Design the fixed bar that carries the pivot of a swinging saddle arm on a patient's walking frame. From the pivot axis, the bar runs to a vertical steel plate 301 mm ahead, meeting it 80 mm higher. A steel sleeve, 17.9 mm across and 26.8 mm long, crosses the bar at the pivot. The arm straddles it with cheeks 30 mm apart, and the arm's body sweeps round behind it, never nearer than 26 mm to the axis. A 25 mm square stay supports the bar from below, 89 mm from the pivot. A seated patient pulls the pivot back with 700 N and down with 590 N, and twists the bar with 50 N m when sitting off centre. We need 300 a year.

The sleeve sets the size. An 18 mm hole through a 25 mm square tube leaves 3.5 mm above and below it; a 20 mm tube would leave 1 mm. At 25 mm the bar also fits between the cheeks, with 2.5 mm a side.

Loads are light for a 2 mm wall in S355. Across the bar the pivot force is about 390 N, so the bending stress at the stay is 390 × 89 / 1307 = 27 MPa. The closed section takes the twist at 50,000 / (2 × 23² × 2) = 24 MPa.

The tube is sawn and drilled, with no bends. Its front end is mitred at 15° to lie flat on the vertical plate. The rear end runs 16 mm past the pivot, which puts its corners 20 mm from the axis, inside the arm's 26 mm.

The part in OpenSCAD (millimetres):

```openscad
// Lift bar, drawn along z from the pivot axis, which is y. In place, z points forward and 15 degrees up, and x to the bar's underside.

$fn = 96;
eps = 0.01;

TUBE_D = 28;
TUBE_R = TUBE_D / 2;
PIVOT = [-319, 605];
BAR_ROOT_Z = 685;
BAR = 25;
BAR_WALL = 2;
BAR_TAIL = 16;
BOX_CORNER = 2.5;
FLANGE_T = 4;
PIVOT_SLEEVE_D = 18;

function heading(a, b) = atan2(b[1] - a[1], b[0] - a[0]);

function span(a, b) = norm(b - a);

BAR_ROOT = [-TUBE_R - FLANGE_T, BAR_ROOT_Z];
BAR_L = span(PIVOT, BAR_ROOT);
BAR_SLOPE = heading(PIVOT, BAR_ROOT);

module rounded_square(size, corner) {
    offset(r = corner)
        square(size - 2 * corner, center = true);
}

// Square tube along z.
module box_tube(size, wall, corner, start, end) {
    translate([0, 0, start])
        difference() {
            linear_extrude(height = end - start)
                rounded_square(size, corner);
            translate([0, 0, -eps])
                linear_extrude(height = end - start + 2 * eps)
                    rounded_square(size - 2 * wall, corner - wall);
        }
}

// Saws the children off through their axis at z, the cut rising by angle along x.
module mitre(z, angle) {
    difference() {
        children();
        translate([0, 0, z])
            rotate([0, -angle, 0])
                translate([-2 * BAR, -2 * BAR, 0])
                    cube(4 * BAR);
    }
}

difference() {
    mitre(BAR_L, -BAR_SLOPE)
        box_tube(BAR, BAR_WALL, BOX_CORNER, -BAR_TAIL, BAR_L + BAR);
    rotate([90, 0, 0])
        cylinder(d = PIVOT_SLEEVE_D, h = 60, center = true);
}
```
